The pilot of our small multicopter needs something to brace each foot against. Please design one rest that serves for left and right.

It stands on a 6 mm plywood floor. Datum: the rear of its two floor holes. The other hole is 242 mm ahead, and both take M6 screws. The pilot sits behind, with heels on the floor and soles against a sloping face at least 100 mm long and 80 mm wide.

Each foot may push with 300 N square to the face. While climbing in, someone may also step on it with 600 N straight down. It will see wet shoes and grit. There are two in each aircraft, so twenty a year.

A single sloping plate would lever on its floor screws, so I fold a strip into a bridge with a leg at each end. The front leg props the face from behind.

Both legs are about 150 mm long and rise at 55°. They meet a 30 mm flat top 126 mm above the floor, and end in feet with one screw each. Front and rear are mirror images, so the rest can't be fitted the wrong way round. It is 90 mm wide.

The sheet is 3 mm 5052-H32, which folds without cracking and doesn't mind wet shoes. A 300 N push in the middle of a leg gives 300 x 150 / 4 = 11 N m, or 83 MPa. The 600 N step has 344 N square to the slope and gives 96 MPa. Both are about half of what the sheet yields at. The feet are folded first, while the strip is still easy to hold.

CAD program (build123d, mm):

```python
"""Foot rest. It stands on z = 0 with its front toward -x; the rear floor hole, the brief's datum, is at x = 20."""

import math
from build123d import *

CLEAR = {3: 3.4, 4: 4.5, 5: 5.5, 6: 6.6, 8: 8.5, 10: 10.5}  # clearance holes for screws


def outline(corners, grow=0):
    """A face through corners (u, v) or (u, v, radius), listed anticlockwise, grown all round."""
    points, arcs = [Vector(c[0], c[1]) for c in corners], []
    for k, corner in enumerate(corners):
        come, go = (points[k] - points[k - 1]).normalized(), (points[(k + 1) % len(points)] - points[k]).normalized()
        turn = math.atan2(come.cross(go).Z, come.dot(go))
        out = Vector(come.Y + go.Y, -come.X - go.X).normalized()
        tip = points[k] + out * (grow / math.cos(turn / 2))
        radius = max(corner[2] + grow * math.copysign(1, turn), 0) if any(corner[2:]) else 0
        leg, sag = radius * abs(math.tan(turn / 2)), math.copysign(radius / math.cos(turn / 2) - radius, turn)
        arcs.append((tip - come * leg, tip - out * sag, tip + go * leg))
    edges = []
    for before, arc in zip([arcs[-1], *arcs], arcs):
        if (arc[0] - before[2]).length > 1e-6:
            edges.append(Edge.make_line(before[2], arc[0]))
        if (arc[0] - arc[2]).length > 1e-6:
            edges.append(Edge.make_three_point_arc(*arc))
    return Face(Wire(edges))


def folded(line, t, radius=None):
    """The section of a folded sheet that lies to the left of a line of points."""
    radius, points = radius or t, [Vector(p) for p in line]
    ways = [(b - a).normalized() for a, b in zip(points, points[1:])]
    near, far = [], []
    for point, come, go in zip(points, [ways[0], *ways], [*ways, ways[-1]]):
        turn, across = come.cross(go).Z, point + Vector(-come.Y - go.Y, come.X + go.X) * (t / (1 + come.dot(go)))
        near.append((point.X, point.Y, (radius + t * (turn > 0)) * (come != go)))
        far.append((across.X, across.Y, (radius + t * (turn < 0)) * (come != go)))
    return outline(near + far[::-1])


def polar(radius, angle):
    return radius * math.cos(math.radians(angle)), radius * math.sin(math.radians(angle))


FOOT_T = 3
FOOT_BOLTS_X = (-222, 20)

with BuildPart() as rest:
    rear = [polar(150, 125), (0, 0), (FOOT_BOLTS_X[1] + 13, 0)]
    extrude(Plane.XZ * folded([(sum(FOOT_BOLTS_X) - x, z) for x, z in rear[::-1]] + rear, FOOT_T), 45, both=True)
    with Locations([(x, 0, FOOT_T) for x in FOOT_BOLTS_X]):
        Hole(CLEAR[6] / 2, FOOT_T)

result = rest.part
```
